Where a pop-up stop rises at the front edge of a router's table, the 25 mm thick laminate board has a notch 72 mm wide, open to the front. This part closes the notch, so that chips stay out and a sheet being loaded can't catch in it. M5 threads in the board's front edge lie 55 mm either side of the notch's middle, at half the board's thickness, and may be up to 0.5 mm out of place. A sheet can be pushed against the part with 300 N. It must not stand above or below the board. Production takes 80 a year.

A plain bar across the notch is enough, if it doesn't bend when a sheet hits it. With 300 N midway between screws 110 mm apart, the moment is 8.3 Nm. In 6.35 mm S235 plate, 24 mm high, that gives 51 MPa. Cover sheet of 1.5 mm would reach about 900 MPa and fold.

The plate is 136 x 24 mm, which leaves 0.5 mm to the board's top and bottom edges and 13 mm beyond each screw. The corners have a 3 mm radius, as hands pass here.

The 6.5 mm holes give an M5 screw 0.75 mm of play all round, more than the threads' error. Laser cutting makes the outline and both holes in one go, and powder coating protects the plate.

CAD program (FreeCAD, mm):

```python
"""Stop cover. It closes a front stop's notch."""

import FreeCAD as App
import Part
from FreeCAD import Vector

PLATE = 6.35
CLEAR = {3: 3.4, 4: 4.5, 5: 5.5, 6: 6.6, 8: 9, 10: 11}
STOP_COVER = (136, 24)
STOP_COVER_SCREW = 55
UP = Vector(0, 0, 1)


def span(half, middle=0.0):
    return middle - half, middle + half


def holes(points, d, depth, out=UP):
    """Holes into a face that looks along out."""
    return [Part.makeCylinder(d / 2, depth, Vector(*p), out * -1) for p in points]


def rounded(width, height, radius, thickness):
    box = Part.makeBox(width, height, thickness, Vector(-width / 2, -height / 2, 0))
    corners = [e for e in box.Edges if e.BoundBox.ZLength > thickness / 2]
    return box.makeFillet(radius, corners)


part = rounded(*STOP_COVER, 3, PLATE)
part = part.cut(holes([(x, 0, PLATE) for x in span(STOP_COVER_SCREW)], CLEAR[5] + 1, PLATE))

result = part
Part.show(result)
```
